Please design the lid that closes the underside of a robot's cast aluminium base. Behind it lie plugs and wires, which must stay dry under water jets and grinding dust (IP65).

Take the base's vertical axis as datum. The opening is 132 mm in diameter. Round it is a flat-bottomed recess, 155 mm in diameter and 6 mm deep, measured from the sole that stands on the floor. Six M4 threads, 8.5 mm deep, lie in the recess on a 143 mm circle, the first at 30° and then every 60°. A rubber gasket lies under the lid and is 0.8 mm thick when squeezed. Nothing may project beyond the sole. The lid carries no load except the gasket's pressure, and comes off for service. We need 400 a year.

The lid only has to press a gasket evenly and stay inside the recess, so a flat disc is enough if the gasket is soft. I laser cut it from 2 mm 5052-H32 and paint it. It weighs π × 77² × 2 mm³ × 2.68 g/cm³ = 100 g.

The depth settles the thickness. Gasket 0.8, plate 2 and an M4 button head of 2.2 mm add up to 5.0, which leaves 1 mm to the sole. A cap head, 4 mm high, would stick out.

The diameter is 154 mm, so there is 0.5 mm of play all round in the recess, and the disc covers an 11 mm wide ring outside the opening. Six 4.5 mm holes on the 143 mm circle leave 3.25 mm of metal to the rim. The screws stand 71.5 mm apart. There is no bend, rib or thread in the plate, so one cut makes it.

On a 1 mm solid rubber gasket, the lid would miss IP65. Squeezed to 0.8 mm, such rubber presses with about 1 MPa, or 11 N on each mm of the ring. Between two screws that would bow an 11 mm wide strip of the plate by 11 × 71.5⁴ / (384 × 70,000 × 7.33) = 1.5 mm, while the squeeze is only 0.2 mm. So I ask the gasket's designer for soft closed-cell sponge rubber, 1.5 mm thick when free. At 0.8 mm it presses with about 0.1 MPa and bows the lid by 0.15 mm. Midway between screws it is then 0.95 mm thick, so it stays squeezed all round.

Nothing but the sponge stops the screws, so they mustn't be driven tight. The squeeze of 0.7 mm is one turn of an M4 screw after its head touches the lid. The sponge pulls on each screw with only 0.1 × 11 × 71.5 = 79 N, so thread lock keeps them from turning.

The model, in build123d:

```python
"""Floor plate."""

import math
from build123d import *

CLEAR = {3: 3.4, 4: 4.5, 5: 5.5, 6: 6.6, 8: 9, 10: 11}  # ISO 273, medium
GASKET = 1.5  # soft closed-cell sponge, when free
FLOOR_MOUTH = 132
FLOOR_PLATE = (154, 2)


def polar(d, angles):
    return [(d / 2 * math.cos(math.radians(a)), d / 2 * math.sin(math.radians(a))) for a in angles]


def circle_of(d, count, start=0.5):
    """Evenly spaced points, the first so many pitches from X."""
    return polar(d, [360 * (k + start) / count for k in range(count)])


FLOOR_SCREWS = circle_of(143, 6)
gasket = False

with BuildPart() as plate:
    with BuildSketch():
        Circle(FLOOR_PLATE[0] / 2)
        with Locations(FLOOR_SCREWS):
            Circle(CLEAR[4] / 2, mode=Mode.SUBTRACT)
        if gasket:
            Circle(FLOOR_MOUTH / 2, mode=Mode.SUBTRACT)
    extrude(amount=GASKET if gasket else FLOOR_PLATE[1])

result = plate.part
```
